A 25 mm tow pin rises 50 mm through a vehicle's deck. It needs a guide that takes the towing load and keeps dirt out. Heights are from the top of the hitch plate that carries the guide.

- Hitch plate: 6 mm thick, 34.3 mm hole, three M5 threads on a 48 mm circle.
- Deck: underside at +10, wear plate's top at +14.5, with a 38 mm hole. The guide should end flush.
- Bought inserts: two plain liners 25 × 28 × 20, and a wiper 25 × 31 × 5 at the top.
- A damping washer, 25 × 34 mm, rises with the pin and must be stopped at −63.
- Load: 430 N sideways on the pin, up to +62.

Annual quantity: 600.

A pin loaded so far above its guide wants its liners well apart. The stop at −63 and the deck at +14.5 fix the guide's length, so I put one liner at the bottom and one right under the wiper, 52 mm between centres. The upper then takes 430 × 114.5 / 52 = 950 N, or 1.9 MPa on its 25 × 20 mm.

It is turned from free-cutting 11SMnPb30: all round, with much metal to remove and low stress. The barrel is 34 mm outside and 28 inside. Where it leaves the plate it bends with 517 N × 46.5 mm over 2,084 mm³, which is 12 MPa. Its lower end face is the stop for the washer.

A 60 mm flange, 5 thick, sits on the plate with three 5.5 mm holes, low enough for screw heads to stay under the deck. Above it a 36 mm collar passes the deck with 1 mm all round and holds the wiper in a 31 mm recess.

The part in CadQuery (millimetres):

```python
"""Pin bush."""

import cadquery as cq

CLEAR = {3: 3.4, 4: 4.5, 5: 5.5, 6: 6.6, 8: 9, 10: 11}  # ISO 273 medium
HEAVY = 6
DECK_Z = 315
WEAR_T = 1.5
RAIL_T = 15
RAIL_Z = 281
PIN_D = 25
STROKE = 50
PIN_TOP = DECK_Z + WEAR_T
HITCH_Z = RAIL_Z + RAIL_T
HITCH_TOP = HITCH_Z + HEAVY
YOKE_Z = 183
GUIDE_D, GUIDE_PCD, GUIDE_FLANGE, WIPER, LINER = 34, 48, 5, (31, 5), (PIN_D, 28, 20)  # liners to ISO 3547
BUFFER = (PIN_D, GUIDE_D, 6)
GUIDE_FOOT, GUIDE_TOP = YOKE_Z + STROKE + BUFFER[2] - HITCH_TOP, PIN_TOP - HITCH_TOP
GUIDE_OUTSIDE = [(GUIDE_D - 1, GUIDE_FOOT), (GUIDE_D, GUIDE_FOOT + 0.5), (GUIDE_D, 0), (60, 0), (60, GUIDE_FLANGE), (36, GUIDE_FLANGE), (36, GUIDE_TOP)]
GUIDE_INSIDE = [(LINER[1] + 1, GUIDE_FOOT), (LINER[1], GUIDE_FOOT + 0.5), (LINER[1], GUIDE_TOP - WIPER[1]), (WIPER[0], GUIDE_TOP - WIPER[1]), (WIPER[0], GUIDE_TOP)]


def turned(outside, inside):
    """Half section of a round piece from its (diameter, z) rows."""
    return cq.Workplane("XZ").polyline([(d / 2, z) for d, z in [*outside, *inside[::-1]]]).close()


GUIDE_BOLTS = (
    cq.Workplane("XY")
    .polarArray(GUIDE_PCD / 2, 90, 360, 3)
    .circle(CLEAR[5] / 2)
    .extrude(GUIDE_FLANGE)
)

result = (
    turned(GUIDE_OUTSIDE, GUIDE_INSIDE)
    .revolve(360, (0, 0, 0), (0, 1, 0))
    .cut(GUIDE_BOLTS)
)
```
